- Closes the gap between a spinning shaft and the basin round it, so that spilt acetone and resist stay out of the motor below.
- Datum: the motor plate's upper face, on the shaft axis.
- Plate: steel, 8 thick, bore 38.1 H7. The motor's pilot fills the lowest 1.6 of that bore.
- Motor shaft: 17 diameter, ends at +7. Two M4 set screws in it, at +3.5, facing front and left, must be reached with a key after assembly.
- Spindle journal above it: 14 diameter, up to +12.5. Bought lip seal: 14 x 22 x 4.
- The basin's floor carries a rubber grommet of 40 bore, between +5.5 and +11, which comes down from above.
- A splash disc spins above: underside at +16, skirt 33 inside and 36 outside, down to +13.5.
- No outside load. 8,000 rpm.
- 300 a year.

Everything here is round and on one axis, so the cover is turned from 6061 bar, which needs no paint against the solvents.

A spigot of 38.16 js8 presses into the 38.1 H7 bore with 0.015 to 0.08 of interference, and needs no screws in the wet area. It is 4.5 long and stops 1.9 short of the motor's pilot. The body is 42 in diameter, 2 mm over the grommet's bore, and a 1 mm chamfer leads the rubber on.

Inside, a room of 32 clears the shaft and its set screws. Two M5 holes at +3.5, front and left, let the key in. An M5 x 4 set screw must then plug each: an open hole would let a leak past the grommet in to the motor, and a loose M4 screw out.

The seal is pressed into a 22 H8 seat from +7.5 up, where its lip runs on the journal. Round it a chimney of 26 rises to +15, inside the splash disc's skirt and 1 mm under the disc. The roof falls 1 mm from the chimney to the edge, so drops run outward into the basin and not toward the seal.

CAD program (build123d, mm):

```python
"""Spindle cover. Origin: the middle of the face that stands on the motor plate. With its seal and the grommet it closes the drip well over the motor."""

from build123d import *

EDGE_BREAK, LEAD_IN = 0.3, 0.5  # chamfers of 45 degrees
RAMP_L, RAMP_H = 1.5, 0.5  # lead-in for a seal or an O-ring
PLATE_T = 8
MOTOR_PILOT = 38.1
SHAFT_L = 15
SET_SCREW_DOWN = 3.5
COVER_D, COVER_RIM, COVER_ROOF = 42, 11.5, 12.5  # its roof falls outward, into the drip well
COVER_SPIGOT_D, COVER_SPIGOT_H = MOTOR_PILOT + 0.06, 4.5  # pressed into the plate
COVER_ROOM_D, COVER_CEILING, COVER_BORE = 32, 6.5, 18.5
COVER_SEAL_D = 22
COVER_SEAL_UP = 7.5
CHIMNEY_D, CHIMNEY_H = 26, 15  # stands up round the seal, under the splash collar
KEY_HOLE, KEY_HOLE_UP = 5, SHAFT_L - SET_SCREW_DOWN - PLATE_T  # two M5 pass the set screws, and are then plugged
GROMMET_BORE = 40
UP = (Align.CENTER, Align.CENTER, Align.MIN)
TO_FRONT = Rot(90, 0, 0)
TO_LEFT = Rot(0, -90, 0)


def corners(sketch, *points):
    """The vertices of a sketch at these points."""
    return [sketch.vertices().sort_by_distance((*point, 0))[0] for point in points]


body, spigot, room, chimney, seat, bore = COVER_D / 2, COVER_SPIGOT_D / 2, COVER_ROOM_D / 2, CHIMNEY_D / 2, COVER_SEAL_D / 2, COVER_BORE / 2
with BuildPart() as cover:
    with BuildSketch(Plane.XZ) as section:
        Polygon((room, -COVER_SPIGOT_H), (spigot, -COVER_SPIGOT_H), (spigot, 0), (body, 0), (body, COVER_RIM), (chimney, COVER_ROOF),
                (chimney, CHIMNEY_H), (seat + RAMP_H, CHIMNEY_H), (seat, CHIMNEY_H - RAMP_L),  # lead-in for the seal
                (seat, COVER_SEAL_UP), (bore, COVER_SEAL_UP), (bore, COVER_CEILING), (room, COVER_CEILING), align=None)
        chamfer(corners(section, (spigot, -COVER_SPIGOT_H)), LEAD_IN)
        chamfer(corners(section, (body, COVER_RIM)), (COVER_D - GROMMET_BORE) / 2)  # lead-in for the grommet
        chamfer(corners(section, (chimney, CHIMNEY_H)), EDGE_BREAK)
    revolve(axis=Axis.Z)
    with Locations(*[Pos(0, 0, KEY_HOLE_UP) * way for way in (TO_FRONT, TO_LEFT)]):
        Cylinder(KEY_HOLE / 2, COVER_D, align=UP, mode=Mode.SUBTRACT)  # M5

result = cover.part
```
